The dial of a bench hardness tester needs a scale that divides one pointer turn into 100 points, clear enough to read half a point, and that turns with the bezel when the operator sets zero. Measured forward from the fixed dial case's front face, it sits in the bezel's 92 mm bore behind a shoulder at 1.0 mm that is open to 90.4 mm, and a round notch of 3 mm diameter, centred on the edge of that bore, takes it round; the pointer's tip sweeps a 37 mm radius at 1.8 mm. In the middle it must clear a fixed disc 35 mm across and a small hand that reaches 17 mm from the centre at 0.8 to 1.3 mm; it lies behind glass, carries no load, and 1,000 are needed a year.

At the pointer's tip one point is 2π × 37 / 100 = 2.3 mm wide, so half a point is 1.2 mm and can be judged by eye. The ticks end at that radius. They are 0.3 mm wide and 2.5 mm long, with 4 mm at the fives and 5.5 mm at the tens, so the eye can count them. But the ten long ticks are all alike: without figures nothing shows which of them is zero, and a reading can be wrong by ten points or more. So the figures 0 to 90 are printed at the tens, rising clockwise from the 0 at the tab, 4 mm high between 26 and 30 mm radius. That is 1.5 mm inside the long ticks, which begin at 31.5 mm, and 9 mm outside the small hand's reach.

The ring is laser-cut from 0.8 mm aluminium sheet. The ticks are engraved in the same set-up, which keeps them true to the rim, then filled after painting. They are 0.3 mm deep and leave 0.5 mm of metal. The figures are printed last, with the ring located by its rim and tab. They only name the ticks, so a few tenths of a millimetre of error in their place doesn't change a reading.

At 91.8 mm across, the ring slips freely into the bore and laps 0.7 mm behind the shoulder. Its thickness leaves 0.2 mm of play against the case. A round tab, 2.8 mm in diameter, enters the notch; its 0.1 mm of play each way is only 0.03 point at 46 mm radius. The 36 mm bore clears the disc by 0.5 mm and the small hand by 1 mm.

The part in build123d (millimetres):

```python
"""Scale ring. A hundred divisions, each one Rockwell point.

The origin is in the middle of its back, 0.2 in front of the dial case's front face when the ring is against the shoulder; z points forward.

The figures 0 to 90 have no shape here: they are printed at the tens after painting, clockwise from the 0 at the tab, 4 high between radius 26 and 30.
"""

from build123d import *

FLOAT = 0.2
CASE_BOSS_D = 92
SCALE_T = 0.8
SCALE_BORE = 36
SCALE_NOTCH = 3  # in the bezel, for the scale's tab
TICKS, TICK_R, TICK_L, TICK_W, TICK_DEPTH = 100, 37, (2.5, 4, 5.5), 0.3, 0.3

with BuildPart() as ring:
    with BuildSketch():
        Circle((CASE_BOSS_D - FLOAT) / 2)
        with Locations((0, CASE_BOSS_D / 2)):
            Circle((SCALE_NOTCH - FLOAT) / 2)
        Circle(SCALE_BORE / 2, mode=Mode.SUBTRACT)
    extrude(amount=SCALE_T)
    with BuildSketch(Plane.XY.offset(SCALE_T)):
        for length, every in zip(TICK_L, (1, 5, 10)):
            with PolarLocations(TICK_R - length / 2, TICKS // every, 90):
                Rectangle(length, TICK_W)
    extrude(amount=-TICK_DEPTH, mode=Mode.SUBTRACT)

result = ring.part
```
